Forty-two magnets turn round the stator of a flat motor. This ring holds them and closes their magnetic circuit. We build 500 motors a year, for dry indoor use.

Take heights from the rim of the rotor cap that the ring stands against. The cap enters it with a spigot of 115.1 mm diameter, up to height 7, and must pass on 10 N m. From height 5 the spigot is slotted into fingers, and the magnets' ends sit between them. The magnets are 6.5 mm wide, with an outer radius of 57.47 mm, and are glued in from height 5 to 30. They give about 0.9 T. The fixed base begins at height 34.5 with a rim of 120 mm diameter. A lip on it, 114 mm in diameter, reaches forward to height 32.5. The cap's rim is 120 mm too, and all three should be flush.

The circuit has to close through this ring, so it is steel. S355 is enough, because the magnets' own field stands still in the rotor.

Each section carries half a magnet's flux. With 120 mm outside and a 115 mm bore the wall is 2.5 mm and sees 0.9 × 3.25 / 2.5 = 1.2 T, which this steel takes without saturating. The bore also leaves 0.03 mm for glue behind the magnets.

The cap's spigot is 0.1 mm larger than the bore. Even if the spigot didn't yield at all, the hoop stress would be 210,000 × 0.1 / 115 = 183 N/mm², about half of the yield stress. Retaining compound backs up the press fit.

At 34 mm long, the ring stops 0.5 mm before the base and covers the lip by 1.5 mm, with 0.5 mm all round: a dust trap without contact. It is turned from tube, outside and bore in one chucking for balance, and all edges are broken by 0.3 mm.

CAD program (build123d, mm):

```python
"""Rotor sleeve."""

from build123d import *

OD = 120
SLEEVE_LENGTH = 34
EDGE = 0.3
SLEEVE_BORE = 115
SLEEVE_OUTSIDE = [(OD, SLEEVE_LENGTH, EDGE), (OD, 0, EDGE)]
SLEEVE_INSIDE = [(SLEEVE_BORE, 0, EDGE), (SLEEVE_BORE, SLEEVE_LENGTH, EDGE)]


def chamfered(corners):
    """A closed turned outline as (radius, z) points, with its chamfers cut."""
    points, plain = [], [Vector(c[0] / 2, c[1]) for c in corners]
    for k, corner in enumerate(corners):
        here, beside = plain[k], (plain[k - 1], plain[(k + 1) % len(plain)])
        points += [here + (other - here).normalized() * corner[2] for other in beside] if len(corner) > 2 else [here]
    return [(p.X, p.Y) for p in points]


def half_section(corners):
    with BuildSketch(Plane.XZ) as section:
        with BuildLine():
            Polyline(chamfered(corners), close=True)
        make_face()
    return section.sketch


with BuildPart() as sleeve:
    revolve(half_section(SLEEVE_OUTSIDE + SLEEVE_INSIDE), Axis.Z)

result = sleeve.part
```
